The front of a pallet robot needs a removable panel that covers its end face and the strip of deck behind it. A sloping control face will be welded into it.

Datum: middle of the upper front edge.
- Neighbouring covers: at x = ±220.5, and a deck edge 122.5 mm back. The covers end 142 mm down.
- The control face, 206 mm wide, slopes at 45° from 82 mm back on top to 82 mm down in front. It and its side plates are welded behind the panel.
- Two cameras look out at x = ±167, 88 mm down, with upright noses of 21 × 77 mm.
- The chassis lies 3 mm inside the outer surface. M4 threads: on top at x = ±110, 98 mm back; in front at x = ±204, 36 mm down, and x = ±115, 87 mm down.
- Nothing may project from the surface. Indoors, painted; 50 a year.

One sheet with a single fold covers both faces, so there is no joint along the front edge. I take 3 mm 5052 aluminium: it fills the space over the chassis, folds without cracking at a 4 mm inside radius, and can be welded to the control face.

The panel is 439 mm wide and runs 121.5 mm back, which leaves a gap of 1 mm to each neighbour. The recess is cut through the fold, 206 mm wide and 82 mm along each face. The sheet below it still joins both sides, 60 mm high.

The camera slots are 22 × 78 mm, half a millimetre clear all round. Six countersunk M4 screws hold the panel. Their heads sink 2.2 mm into the 3 mm sheet, so nothing projects. The outline is laser-cut, and the paint follows after the recess is welded in.

CAD program (CadQuery, mm):

```python
"""Front panel."""

import cadquery as cq

HALF_L = 790
DECK_Z, COVER_Z = 250, 108  # top and lower edge of the yellow body
SKIN, SKIN_R, SEAM = 3, 4, 0.5  # sheet, inside bend radius, half of the gap between two covers
PANEL_X, PANEL_Y = 220, 668
RECESS = 82
FRONT_RECESS_X = 103
FRONT_TOP_SCREW = (110, 98)
PANEL_SCREW, PANEL_LOW_SCREW = (204, 214), (115, 163)  # x, z
CAMERA_X = 167
CAMERA_Z = 162
CAMERA_SLOT = (22, 78)
CLEARANCE = {3: 3.4, 4: 4.5, 5: 5.5, 6: 6.6, 8: 9, 10: 11}
SUNK_HEAD = {m: 2.24 * m for m in CLEARANCE}  # ISO 10642
SIDES = (-1, 1)


def folded(depth, height, t, r):
    """Section of a folded sheet: the outer corner is the origin, r is the inside radius."""
    bend = r + t
    return (
        cq.Workplane("YZ")
        .moveTo(depth, 0)
        .hLineTo(bend)
        .tangentArcPoint((0, -bend), relative=False)
        .vLineTo(-height)
        .hLineTo(t)
        .vLineTo(-bend)
        .tangentArcPoint((bend, -t), relative=False)
        .hLineTo(depth)
        .close()
    )


def end_panel(recess_x, top, low_x):
    """The origin is the middle of the panel's upper edge."""
    recess = cq.Workplane("XY", origin=(0, 0, -RECESS)).box(2 * recess_x, RECESS, RECESS, centered=(True, False, False))
    face = [(PANEL_SCREW[0], PANEL_SCREW[1] - DECK_Z), (low_x, PANEL_LOW_SCREW[1] - DECK_Z)]
    return (
        folded(HALF_L - PANEL_Y - SEAM, DECK_Z - COVER_Z, SKIN, SKIN_R)
        .extrude(PANEL_X - SEAM, both=True)
        .cut(recess)
        .copyWorkplane(cq.Workplane("XY"))
        .pushPoints([(s * top[0], top[1]) for s in SIDES])
        .cskHole(CLEARANCE[4], SUNK_HEAD[4], 90, depth=SKIN)
        .copyWorkplane(cq.Workplane("XZ"))
        .pushPoints([(s * x, z) for s in SIDES for x, z in face])
        .cskHole(CLEARANCE[4], SUNK_HEAD[4], 90, depth=SKIN)
    )


camera_slots = (
    cq.Workplane("XZ")
    .pushPoints([(s * CAMERA_X, CAMERA_Z - DECK_Z) for s in SIDES])
    .rect(*CAMERA_SLOT)
    .extrude(-SKIN)
    .edges("|Y")
    .fillet(8)
)

result = end_panel(FRONT_RECESS_X, FRONT_TOP_SCREW, PANEL_LOW_SCREW[0]).cut(camera_slots)
```
